A handling robot stands on a pedestal whose two upright side walls carry it, and this part is one of them; 6,000 are needed a year, for use indoors in coolant mist. Measured from the robot's vertical axis (x) and the top of the floor plate (h), the floor plate runs from x -70 to 280, and the top plate lies at h 347 from x -195 to 235. Two 10 mm cross walls meet the inner face at x 40 to 50 and 175 to 185, a sensor bar meets it at x -152 to -142 and h 190 to 260, and two 10 mm gussets, 230 high, stand outside at x 45 and 170; in an overrun the two walls share a bending moment of 3.8 kN m in their plane, or a twist of 4.8 kN m about the vertical axis.

The wall has to join a long top plate to a floor plate that ends much further forward. I cut it from 10 mm S235 by laser, since it welds well to its neighbours and needs no tool.

The foot runs from x 20 to 200. Its section modulus is 10 x 180² / 6 = 54,000 mm³. The twist is the worse load: it pushes the tops of the two walls, 230 mm apart, in opposite directions with 21 kN each. That bends the foot with 21 kN x 347 mm / 54,000 mm³ = 135 MPa, even without help from the cross walls. The top runs from x -160 to 200. The rear edge slopes up from the foot to h 187 and is upright from there, so the sensor bar, which starts at h 190, has wall behind its whole end.

Four 6 mm holes at x 45 and 170 hold the plate if its outline is milled instead; the laser doesn't need them. The gussets cover them afterwards. Paint follows welding.

The part in CadQuery (millimetres):

```python
"""Side wall, lying flat: x is the brief's x, y is its h, and z is the thickness."""

import cadquery as cq

PEDESTAL_H = 380
TOP_PLATE = (-195, 235, 190, 18, 30)  # rear, front, half width, thickness, corner
FLOOR_PLATE = (-70, 280, 200, 15, 15)
WALL_T = 10
WALL_REAR = -160
WALL_FRONT = 200
WALL_HEEL = 20
WALL_DROP = 160
WALL_H = PEDESTAL_H - TOP_PLATE[3] - FLOOR_PLATE[3]
GUSSET_X = (45, 170)
WALL_HOLDING = [(x, y) for x in GUSSET_X for y in (60, 210)]  # hold it if it is milled instead of laser-cut; behind the gussets

wall = (
    cq.Workplane("XY")
    .polyline([(WALL_HEEL, 0), (WALL_FRONT, 0), (WALL_FRONT, WALL_H), (WALL_REAR, WALL_H), (WALL_REAR, WALL_H - WALL_DROP)])
    .close()
    .extrude(WALL_T)
    .faces(">Z")
    .workplane(origin=(0, 0, 0))
    .pushPoints(WALL_HOLDING)
    .hole(6)
)

result = wall
```
